Most electrics and air units of a benchtop machine, about 5 kg, are wired on one carrier outside the machine. It then slides in from the front, between side plates 626 mm apart and under bars 106 mm above the floor.

Positions are x from the middle, y from the deck's front edge; hole offsets follow.

- Six 10 mm posts, M4: x −288, 40, 288; y 72, 522.
- Screwed from below: 48 V supply (−230, 400), ±25/±75, M4; 24 V supply (−105, 352), ±38.5/±42.5, M3.
- Screwed from above, M4: controller (−195, 160), ±86/±36; five drives at x 35, 92, 149, 206, 266, y 335, +9/±64; filter (−20, 85), ±38/0; valve (−20, 425) and ejector (−20, 325), ±17/0; manifold (−20, 505), (−14, −9) and (14, 9); top-hat rail (170, 160), ±103/0.
- Circuit board (−20, 160), ±65/±35, M3 pillars.
- Earth lug (115, 512), M4. Metal cases must be earthed through the carrier.
- The tallest unit is 80 mm.

Units have to be replaced from above, so most screws need threads in the carrier itself. A 6 mm sheet gives M4 more than eight turns, without nuts underneath. I use 5052-H32 aluminium, laser cut to 600 × 470 mm, then drilled and tapped.

It stays bare. Paint would insulate the metal cases standing on it, while bare aluminium connects the unpainted ones to the one earth lug. The five drives' cases are painted black, so the sheet alone does not surely earth them: each needs a toothed washer under one screw head, on a spot of its foot scraped bare.

At 600 mm wide it has 13 mm to spare on each side as it slides in. On its 10 mm posts the top face is 16 mm above the floor, so an 80 mm unit ends at 96 mm and passes 10 mm under the bars. The same posts leave room for the heads of the screws that hold the two supplies from below; those eight holes are plain. The corners are rounded to 5 mm.

CAD program (CadQuery, mm):

```python
"""Electric plate."""

import cadquery as cq


def both(size):
    return [-size, size]


def grid(firsts, seconds):
    return [(a, b) for a in firsts for b in seconds]


CLEARANCE = {3: 3.4, 4: 4.5, 5: 5.5, 6: 6.6, 8: 9}
FLOOR_EARTHS = [(250, 630), (115, 600), (295, -20), (80, 620), *grid(both(340), [270])]
TRAY_SIZE = (600, 470)
TRAY_Y = 295
TRAY_T = 6
TRAY_POSTS = grid((*both(288), 40), (72, 522))
PLATE_EARTH = [(FLOOR_EARTHS[1][0], 512)]
DRIVE_HOLES = grid([9], both(64))
GEAR = {  # piece: its places, and the holes by which M4 screws hold it from above
    "PLC": ([(-195, 160)], grid(both(86), both(36))),
    "Stepper drive": ([(x, 335) for x in (35, 92, 149, 206)], DRIVE_HOLES),
    "Servo amplifier": ([(266, 335)], DRIVE_HOLES),
    "Mains filter": ([(-20, 85)], grid(both(38), [0])),
    "Air manifold": ([(-20, 505)], [(-14, -9), (14, 9)]),
    "Solenoid valve": ([(-20, 425)], grid(both(17), [0])),
    "Ejector": ([(-20, 325)], grid(both(17), [0])),
}
SUPPLIES = {  # piece: place, size, tapped holes in its base, their thread
    "Drive supply": ((-230, 400), (124, 225, 41), grid(both(25), both(75)), 4),
    "Logic supply": ((-105, 352), (97, 129, 30), grid(both(38.5), both(42.5)), 3),
}
DIN_AT = (170, 160)
DIN_HOLES = grid(both(103), [0])
BOARD_AT = (-20, 160)
BOARD_HOLES = grid(both(65), both(35))


def shifted(pattern, first=0, second=0):
    return [(a + first, b + second) for a, b in pattern]


plate = (
    cq.Workplane("XY")
    .moveTo(0, TRAY_Y)
    .rect(*TRAY_SIZE)
    .extrude(-TRAY_T)
    .edges("|Z")
    .fillet(5)
)
plate = plate.pushPoints(TRAY_POSTS).hole(CLEARANCE[4])
for at, size, pattern, m in SUPPLIES.values():
    plate = plate.pushPoints(shifted(pattern, *at)).hole(CLEARANCE[m])
for units, pattern in (*GEAR.values(), ([DIN_AT], DIN_HOLES)):
    plate = plate.pushPoints([p for at in units for p in shifted(pattern, *at)]).hole(4)
plate = plate.pushPoints(shifted(BOARD_HOLES, *BOARD_AT)).hole(3)
plate = plate.pushPoints(PLATE_EARTH).hole(4)

result = plate
```
